Seals a pump's air valve to its housing. Datum: centre of the joint, x across, z up.
- The valve's flange is 84 x 138 mm, but only 58.6 mm wide where |z| is under 50. The joint closes to 1.25 mm.
- Four 3/8 in screws at (±32.5, ±59.5).
- Passages to keep open: supplies, 10 mm, at (0, ±28); chamber feeds, 12 mm, at (15, 14) and (-15, -14); signals, 5 mm, at (0, ±15.5); pilot exhaust, 5 mm, at (0, 0).
- At (-15, 14) and (15, -14) the housing's face is plain.
- The valve's own signal ports open at (0, ±57), opposite closed pockets in the housing. Open grooves in the valve's face lead to them from the signals at (0, ±15.5), one by way of (-15, 14), the other by way of (15, -14).
- Air at 7 bar with oil mist, -20 to 80 °C.
- Fitters replace it on site, often in poor light.
- 5,000 a year.

A fitter will sooner or later put this on back to front. The only passages that aren't symmetrical are the two chamber feeds, so I cut four 12 mm holes, at (±15, ±14). The spare pair faces plain metal on the housing and, on the valve, opens only onto the signal grooves, so it does no harm. The gasket now fits either way up and either way round.

Nitrile sheet stands oil mist. At 1.5 mm thick it is squeezed to 1.25 mm, or 17%.

The outline follows the valve's flange: two ears for the screws and a narrower waist. The screw holes are 10.3 mm, and 10 mm holes stand over the valve's signal ports. At least 4 mm of rubber remains round every hole, so a steel-rule die cuts the part cleanly and it doesn't tear in handling.

The part in CadQuery (millimetres):

```python
"""Air valve gasket, drawn flat: y here is the joint's z."""

import cadquery as cq

VALVE_BOLTS = [(i * 32.5, j * 59.5) for i in (-1, 1) for j in (-1, 1)]
GASKET_T = 1.5
PORT_PITCH, AIR_D, FEED_D, SIGNAL_D = 14, 10, 12, 5
SUPPLIES = [(0, s * 2 * PORT_PITCH) for s in (1, -1)]
FEEDS = [(s * 15, s * PORT_PITCH) for s in (1, -1)]
SIGNALS = [(0, s * 15.5) for s in (1, -1)]
VALVE_CLEAR = 10.3
SIGNAL_Z = 57
QUARTERS = [(1, 1, 1), (-1, 1, -1), (-1, -1, 1), (1, -1, -1)]
VALVE_OUTLINE = [(i * x, j * z) for i, j, way in QUARTERS
                 for x, z in [(29.3, 50), (42, 50), (42, 69)][::way]]
VALVE_GASKET_HOLES = [(VALVE_CLEAR, VALVE_BOLTS), (AIR_D, SUPPLIES + [(0, SIGNAL_Z), (0, -SIGNAL_Z)]),
                      (FEED_D, FEEDS + [(-x, z) for x, z in FEEDS]), (SIGNAL_D, SIGNALS + [(0, 0)])]

gasket = (
    cq.Workplane("XY")
    .polyline(VALVE_OUTLINE).close()
    .extrude(GASKET_T / 2, both=True)
    .edges("|Z and (not (<X or >X))").fillet(2)
    .edges("|Z and (<X or >X)").fillet(9.4)
)

for d, places in VALVE_GASKET_HOLES:
    gasket = gasket.faces(">Z").workplane(origin=(0, 0, 0)).pushPoints(places).hole(d)

result = gasket
```
